At the front of a small air cylinder, a lip seal round the piston rod could be dragged out of its seat each time the rod draws back. This piece keeps it in. It is also the wall that the return spring and the piston's stop push against.

Datum: the shoulder where the 10 mm cylinder meets the 8 mm seal seat; forward is into the seat.
- The seal fills the seat from 0.8 to 2.9 mm forward. Its lips face this piece and must stay free.
- The rod is 4.97 mm in diameter and slides 2.6 mm.
- The spring, 7.8 mm inside and 9.2 mm outside, pushes forward with 9.8 to 13.3 N at all times.
- A stop sleeve, 5.1 mm inside and 7.4 mm outside, lands on it with up to 42 N.
- It goes in from the rear, through the cylinder.
- Make 4,000 a year.

The spring always presses forward, so the ring needs no thread or clip. It only has to be centred and to rest on the shoulder. It is turned from stainless 303 in one chucking, which keeps both diameters and the hole true to each other.

A 9.8 mm flange, 1 mm thick, passes down the cylinder and bears on the shoulder, directly under the spring. A pilot of 7.95 mm enters the seal's seat and centres the ring. It is 0.6 mm long and stops 0.2 mm short of the seal, so the lips stay free.

The stop sleeve lands inside the shoulder's edge, where nothing supports the ring from behind. There flange and pilot together are 1.6 mm thick.

The hole is 5.3 mm, about 0.16 mm clear of the rod all round, so the ring never acts as a second bearing.

CAD program (build123d, mm):

```python
"""Retaining ring. Z points forward; z = 0 is the flange's rear face, so the brief's datum, the shoulder, lies at z = RING_T."""

from build123d import *

PACKING_D = 8
SLIP = 0.05  # clearance of parts that are pushed together
BREAK = 0.2
RING_D, RING_T, RING_HOLE, RING_PILOT = 9.8, 1, 5.3, 0.6
UP = (Align.CENTER, Align.CENTER, Align.MIN)


def circles(part, d, *heights):
    """The round edges of that diameter at those heights."""
    return part.edges().filter_by(GeomType.CIRCLE).filter_by(lambda e: abs(2 * e.radius - d) < 1e-4 and any(abs(e.arc_center.Z - z) < 1e-4 for z in heights))


with BuildPart() as ring:
    Cylinder(RING_D / 2, RING_T, align=UP)
    Cylinder((PACKING_D - SLIP) / 2, RING_T + RING_PILOT, align=UP)
    Hole(RING_HOLE / 2)
    chamfer(circles(ring, RING_D, RING_T) + circles(ring, PACKING_D - SLIP, RING_T + RING_PILOT), BREAK)

result = ring.part
```
